A robot joint has a 6.5 mm gap round it for a spanner, and this piece bridges it in service to keep dust off the screws, while one side turns against the other at up to 150°/s. Each side of the gap offers an anodised aluminium ledge of 113.2 mm diameter, 0.7 mm wide on one and 0.9 mm on the other, beside lips of 118 mm that the piece must get past when it is fitted or removed by hand on the finished arm; a stretched rubber band lies over it, needs at least 1 mm of depth, and must not stand above 118 mm. We need 4,500 a year.

Running dry on anodised aluminium at 2.6 rad/s × 57 mm = 150 mm/s calls for a slippery plastic, so I use acetal. At this number a simple injection mould suits it.

The ring has to pass the 118 mm lips and then sit on 113.2 mm. On the finished arm it cannot come over an end, so it is split, with a 0.8 mm gap, and goes on sideways with its ends sprung about 118 mm apart. Even if a 1.2 mm wall of 57.2 mm mean radius were bent quite straight, the strain would be 0.6 / 57.2 = 1.0%, far below the 8% or so at which acetal yields, so it can be taken off and refitted.

The outside is 115.6 mm, which leaves the band 1.2 mm of depth. The height is 6.2 mm in the 6.5 mm gap. That 0.3 mm stops the ring from jamming between the lips, and it still rests on both ledges wherever it drifts.

The model, in FreeCAD:

```python
"""Large sliding ring."""

import FreeCAD as App
import Part
from FreeCAD import Vector

BAND_SEAT = 1.2
SLIDER_WALL = 1.2
SLIDER_SPLIT = 0.8
RUNNING_GAP = 0.3

land = 118
gap = 6.5
ledge = land - 2 * (BAND_SEAT + SLIDER_WALL)

height = gap - RUNNING_GAP
ring = Part.makeCylinder(land / 2 - BAND_SEAT, height)
ring = ring.cut(Part.makeCylinder(ledge / 2, height + 2, Vector(0, 0, -1)))
split = Part.makeBox(land, SLIDER_SPLIT, 2 * gap, Vector(0, -SLIDER_SPLIT / 2, -gap))
ring = ring.cut(split)

result = ring
Part.show(result)
```
